Shield the knife unit on the travelling head of a leather cutter from hands and dust on its left and front. Datum: the knife's axis on the mat. A fixed carriage plate stands behind it, its left edge at x = -72 mm, 62 to 72 mm behind the axis, with M4 threads in that edge 67 mm back at heights 76 and 150. A steering motor reaches out to x = -67 and up to 163, and its mounting plate, at heights 70 to 78, to x = -71; the knife's motor reaches 90 mm ahead. All three drop 20 mm when cutting, while the cover stays up. Punches at the right, from x = 57, stay bare. Hides up to 5 mm thick pass below. The fitter takes it off often; 200 a year.

Only two sides need covering, so one folded sheet does it: a left wall, a slanted corner and a front. The wall lies against the carriage plate's edge, where two M4 screws from the side hold everything. With those out, the cover comes off forwards.

The front stands 98 mm ahead of the axis and leaves 6.5 mm to the knife's motor. The left wall clears the steering motor by 5 mm, but its mounting plate by only 1 mm. The corner is cut off by 36 x 36 mm; the two upright bends keep the front from bowing between top and bottom, but not from swinging at its right end, which hangs free at x = 55, just short of the punches. A push of 20 N there bends the wall in by 1 mm, onto the moving plate. So the wall must stand 2 mm further out than drawn: a 2 mm washer behind it at each screw, and screws 2 mm longer, leave 3 mm.

It spans heights 28 to 195, so a 5 mm hide passes 23 mm below. The front keeps this height right across to x = 55: a notch in its upper right corner, from x = 10 and height 122, would leave 45 x 73 mm open to dust and to fingers, which could reach the knife's lift, and nothing behind it needs the room.

DC01 sheet of 1.5 mm is laser-cut, folded and powder coated.

The model, in OpenSCAD:

```openscad
// Head cover.

$fn = 96;

M4_CLEARANCE = 4.5;  // ISO 273 medium
THIN = 1.5;

RAIL_15_TOP = 28;
RAIL_SEAT = 1.5;  // the rails lie in milled grooves, against their lower flanks
KNIFE_AHEAD = 98.5;
CARRIAGE_X = -72;
CARRIAGE_T = 10;
CARRIAGE_BACK = KNIFE_AHEAD + RAIL_SEAT - RAIL_15_TOP;
CARRIAGE_FACE = CARRIAGE_BACK - CARRIAGE_T;
COVER_FRONT = -98;
COVER_FACET = 36;
COVER_RIGHT = 55;
COVER_ZS = [28, 195];
COVER_SCREW_ZS = [76, 150];

left = CARRIAGE_X - THIN;
eps = 0.01;
margin = 10;

// The outside of the bends, run on past the free edges of the sheet.
module outline() {
    offset(r = 2 * THIN) offset(delta = -2 * THIN)
        polygon([
            [left, CARRIAGE_BACK + margin],
            [left, COVER_FRONT + COVER_FACET],
            [left + COVER_FACET, COVER_FRONT],
            [COVER_RIGHT + margin, COVER_FRONT],
            [COVER_RIGHT + margin, CARRIAGE_BACK + margin]
        ]);
}

// The section of the sheet, with an inside radius of one thickness at each bend.
module folded() {
    intersection() {
        difference() {
            outline();
            offset(delta = -THIN) outline();
        }
        translate([left - margin, COVER_FRONT - margin])
            square([COVER_RIGHT - left + margin, CARRIAGE_BACK - COVER_FRONT + margin]);
    }
}

difference() {
    translate([0, 0, COVER_ZS[0]])
        linear_extrude(COVER_ZS[1] - COVER_ZS[0])
            folded();

    // Clearance holes for the cover screws
    for (z = COVER_SCREW_ZS)
        translate([left - eps, CARRIAGE_FACE + CARRIAGE_T / 2, z])
            rotate([0, 90, 0])
                cylinder(d = M4_CLEARANCE, h = THIN + 2 * eps);
}
```
